- Takes the torque of a tugger's wheel motor to a roller chain: 21.6 N m rated, at 150 rpm; the tyre slips at about 18 N m.
- Datum: the gearmotor's flange face, distances outward.
- Shaft: 14 mm with a 5 mm key, ending at 40 mm. A 17 mm collar ends at 20.6 mm.
- Chain: 06B-1 (pitch 9.525, roller 6.35, inner width 5.72 mm), middle plane at 37.9 mm. The driven sprocket has 24 teeth and must turn 1.5 times slower.
- The gearhead bears only 500 N radially, at mid shaft. An outboard bearing 25 × 37 × 7 is therefore provided, from 46.9 to 53.9 mm; its inner ring is 28.8 mm across.
- The bearing's bracket has a leg 28 mm from the axis.
- Dust, frequent starts and stops. 400 a year.

The ratio asks for 16 teeth. At their pitch radius of 24.4 mm the chain pulls 21.6 / 0.0244 = 885 N, too much for the gearhead. So the sprocket runs on beyond its teeth as a 25 mm journal in the outboard bearing. By the levers, at most 885 × 12.5 / 30.5 = 363 N remain at mid shaft.

It is turned from C45 in one piece. The teeth, 5.3 mm wide and 26.1 mm in tip radius, clear the bracket's leg. They are milled and induction hardened, and the journal is ground last, true to the bore. A 28 mm shoulder locates the bearing and touches only its inner ring.

Toward the motor a 32 mm hub rests on the shaft's collar. It has room for an M5 set screw, a quarter turn from the keyway, which is broached through the whole length.

The model, in build123d:

```python
"""Motor sprocket. Its journal runs in the outboard bearing, so the chain pulls between two bearings.

z points outward from the outer face of the teeth, which lies 40.6 mm from the gearmotor's flange face.
CHAIN_Y, HUB_Y and OUTBOARD_Y count from the middle of the drive unit, 60.06 mm inward of that flange face."""

from math import acos, atan2, cos, degrees, hypot, pi, radians, sin
from build123d import *

EDGE = 0.5  # lead-in chamfer
CHAIN_P = 9.525
ROLLER_D = 6.35
SMALL_Z = 16
CHAIN_Y = 98
TOOTH_W = 5.3
MOTOR_SHAFT = 14
KEY_W = 5
SPROCKET_HUB = 32
SPROCKET_L = 20
HUB_Y = CHAIN_Y + TOOTH_W / 2
JOURNAL_D = 25
OUTBOARD_W = 7
OUTBOARD_Y = 107
JOURNAL_SHOULDER = 28
JOURNAL_FIT = 0.01  # k5
X, Y, Z = Vector(1, 0, 0), Vector(0, 1, 0), Vector(0, 0, 1)
HIGH = (Align.CENTER, Align.CENTER, Align.MAX)
CUT = Mode.SUBTRACT


def at(x, y, z, way=Z, across=None):
    """A place whose z axis points along way."""
    return Plane((x, y, z), x_dir=across or (Y if abs(Vector(way).X) > 0.9 else X), z_dir=way).location


def block(x0, x1, y0, y1, z0, z1, mode=Mode.ADD):
    with Locations(((x0 + x1) / 2, (y0 + y1) / 2, (z0 + z1) / 2)):
        Box(abs(x1 - x0), abs(y1 - y0), abs(z1 - z0), mode=mode)


def drill(places, d, depth):
    with Locations(*places):
        Cylinder(d / 2, depth, align=HIGH, mode=CUT)


def chamfered(profile):
    """A closed outline; a third number breaks that corner by so much."""
    out = []
    for before, point, after in zip(profile[-1:] + profile, profile, profile[1:] + profile[:1]):
        if len(point) < 3:
            out.append(tuple(point))
            continue
        for other in (before, after):
            f = point[2] / hypot(other[0] - point[0], other[1] - point[1])
            out.append((point[0] + f * (other[0] - point[0]), point[1] + f * (other[1] - point[1])))
    return out


def half_section(profile):
    """The half section (radius, height) of a round piece."""
    return Face(Wire.make_polygon([(r, 0, z) for r, z in chamfered(profile)]))


def pitch_radius(teeth):
    return CHAIN_P / 2 / sin(pi / teeth)


def tip_radius(teeth):
    return round(pitch_radius(teeth) + 1.7, 1)


def tooth_gaps(teeth):
    """ISO 606 teeth, a gap on the x axis: for each gap its tip, flank, seat, flank and tip points."""
    seat, flank, r = 0.51 * ROLLER_D, 0.12 * ROLLER_D * (teeth + 2), pitch_radius(teeth)
    half = radians(140 - 90 / teeth) / 2
    way = Vector(-cos(half), sin(half))
    root, centre = Vector(r, 0) + way * seat, Vector(r, 0) + way * (seat + flank)
    turn = acos((centre.length**2 + tip_radius(teeth) ** 2 - flank**2) / (2 * centre.length * tip_radius(teeth)))
    tip = Vector(*polar(tip_radius(teeth), degrees(atan2(centre.Y, centre.X) - turn)))
    middle = centre + ((tip + root) / 2 - centre).normalized() * flank
    points = [Vector(p.X, -p.Y) for p in (tip, middle, root)] + [Vector(r - seat, 0), root, middle, tip]
    return [[p.rotate(Axis.Z, 360 * k / teeth) for p in points] for k in range(teeth)]


def sprocket_outline(teeth):
    gaps, edges = tooth_gaps(teeth), []
    for gap, after in zip(gaps, gaps[1:] + gaps[:1]):
        edges += [Edge.make_three_point_arc(*gap[k : k + 3]) for k in (0, 2, 4)]
        edges.append(Edge.make_three_point_arc(gap[6], (gap[6] + after[0]).normalized() * tip_radius(teeth), after[0]))
    return Face(Wire(edges))


JOURNAL_R, JOURNAL_Z = (JOURNAL_D + JOURNAL_FIT) / 2, (OUTBOARD_Y - HUB_Y, OUTBOARD_Y + OUTBOARD_W + EDGE - HUB_Y)
MOTOR_SPROCKET = [(MOTOR_SHAFT / 2, -SPROCKET_L, EDGE), (SPROCKET_HUB / 2, -SPROCKET_L, EDGE), (SPROCKET_HUB / 2, -TOOTH_W), (tip_radius(SMALL_Z), -TOOTH_W, 0.8), (tip_radius(SMALL_Z), 0, 0.8),
                  (JOURNAL_SHOULDER / 2, 0), (JOURNAL_SHOULDER / 2, JOURNAL_Z[0], 0.3), (JOURNAL_R, JOURNAL_Z[0]), (JOURNAL_R, JOURNAL_Z[1], EDGE), (MOTOR_SHAFT / 2, JOURNAL_Z[1], EDGE)]
SET_SCREW_Z, KEY_TOP = 7 - SPROCKET_L, MOTOR_SHAFT / 2 + 2.3  # DIN 6885 key 5 x 5

with BuildPart() as wheel:
    revolve(half_section(MOTOR_SPROCKET), Axis.Z)
    extrude(sprocket_outline(SMALL_Z), 30, both=True, mode=Mode.INTERSECT)
    block(0, KEY_TOP, -KEY_W / 2, KEY_W / 2, -SPROCKET_L, JOURNAL_Z[1], CUT)
    drill([at(0, -SPROCKET_HUB / 2, SET_SCREW_Z, -Y)], 5, SPROCKET_HUB / 2)

result = wheel.part
```
